- Needed: 600 a year, one for each end of the camshaft in a tool changer gearbox.
- Job: set the shaft's position and the preload of its taper roller bearings from outside, then hold that setting under vibration.
- Datum: the outer face of the bearing cap it sits in.
- Cap's bore: thread M72 × 1.5 down to 8 mm, 72.6 mm clear down to 11 mm, then smooth 62 mm.
- Bearing's outer ring: 62 mm outside, 49 mm bore at its back, which lies 18.75 mm deep.
- Shaft end: 30 mm across, turning at 32 rpm, reaches up to 19 mm from the datum.
- Load: 1.6 kN along the axis, from the turret's rollers (60 N m / 0.041 m) and the worm.
- Oil inside, coolant outside; neither may pass.
- At one end, the column's pad is only 1 mm beyond the cap's face.

A threaded plug does this job: one turn moves the bearing ring 1.5 mm, so 10° moves it 0.04 mm. I turn it from C45. Strength is no issue; with half of the 8 mm thread bearing, 1,600 / (π × 72 × 4) = 1.8 MPa.

Behind the thread a 61.9 mm land guides the plug in the smooth bore. Its groove, 58.8 mm across, leaves 1.6 mm for a 2 mm O-ring, which keeps oil from the thread.

The inner end has a recess 52 mm across and 3 mm deep. The plug therefore pushes only on the outer ring; a flat end would stand just 0.25 mm from the turning shaft.

The outer face stays flush, because at one end the pad is 1 mm away. Two blind 4 mm holes take a pin spanner. Between them, two M4 holes go right through the threaded part, and set screws in them press on the cap's step and jam the thread.

The part in build123d (millimetres):

```python
"""Bearing adjuster."""

import math
from build123d import *

CASE_H = 177
AXIS_Z = 115
CAM_W = 52
CAM_Z = AXIS_Z - CAM_W / 2
CAM_BEARING = (30, 62, 17.25, 16, 14, 7.5, 16)
CAM_SPAN = (37, CAM_Z + CAM_W)
CAP_THREAD = 72
CUP_BACK = CASE_H - CAM_SPAN[1] - CAM_BEARING[2]
ADJUSTER = [0, (CAP_THREAD, 8), (59, 12), (61.9, 14), (58.8, 16.7), (61.9, CUP_BACK)], None
ADJUSTER_RECESS = (52, 3)


def contour(steps, way=1):
    """(radius, z) along a stepped outside (way 1) or bore (way -1), its sharp corners chamfered."""
    points, z, steps = [], steps[0], steps[1:]
    for k, (d, end, *edge) in enumerate(steps):
        drops = [way * (d - steps[n][0]) / 2 if 0 <= n < len(steps) else 9 for n in (k - 1, k + 1)]
        first, last = [min(edge[0] if edge else 0.5, drop) if drop > 0.45 else 0 for drop in drops]
        points += [(d / 2 - way * first, z), (d / 2, z + first), (d / 2, end - last), (d / 2 - way * last, end)]
        z = end
    return [p for k, p in enumerate(points) if k == 0 or math.dist(p, points[k - 1]) > 1e-6]


def revolved(points):
    with BuildPart() as body:
        with BuildSketch(Plane.XZ):
            Polygon(*points, align=None)
        revolve(axis=Axis.Z)
    return body.part


def solid_of(points):
    return revolved([(0, points[0][1]), *points, (0, points[-1][1])])


def turned(outside, bore=None):
    return solid_of(contour(outside)) - solid_of(contour(bore, -1)) if bore else solid_of(contour(outside))


def drill(d, deep):
    """A hole from z = 0 downward at each current location."""
    Cylinder(d / 2, deep, align=(Align.CENTER, Align.CENTER, Align.MAX), mode=Mode.SUBTRACT)


def circle_of(r, angles, z, centre=(0, 0)):
    """Places on a bolt circle for screws that go in toward +z; the angles run anticlockwise as seen on their heads."""
    return [Pos(*centre) * Rot(0, 0, -a) * Pos(r, 0, z) * Rot(180, 0, 0) for a in angles]


ADJUSTER_HOLES, ADJUSTER_LOCKS = [circle_of(32, (a, a + 180), 0) for a in (0, 90)]

with BuildPart() as adjuster:
    add(turned(*ADJUSTER))
    with Locations((0, 0, CUP_BACK)):
        drill(*ADJUSTER_RECESS)
    with Locations(*ADJUSTER_HOLES):  # for a pin spanner
        drill(4, 5)
    with Locations(*ADJUSTER_LOCKS):  # M4 set screws bear on the cap's shoulder and jam the thread
        drill(4, ADJUSTER[0][1][1])

result = adjuster.part
```
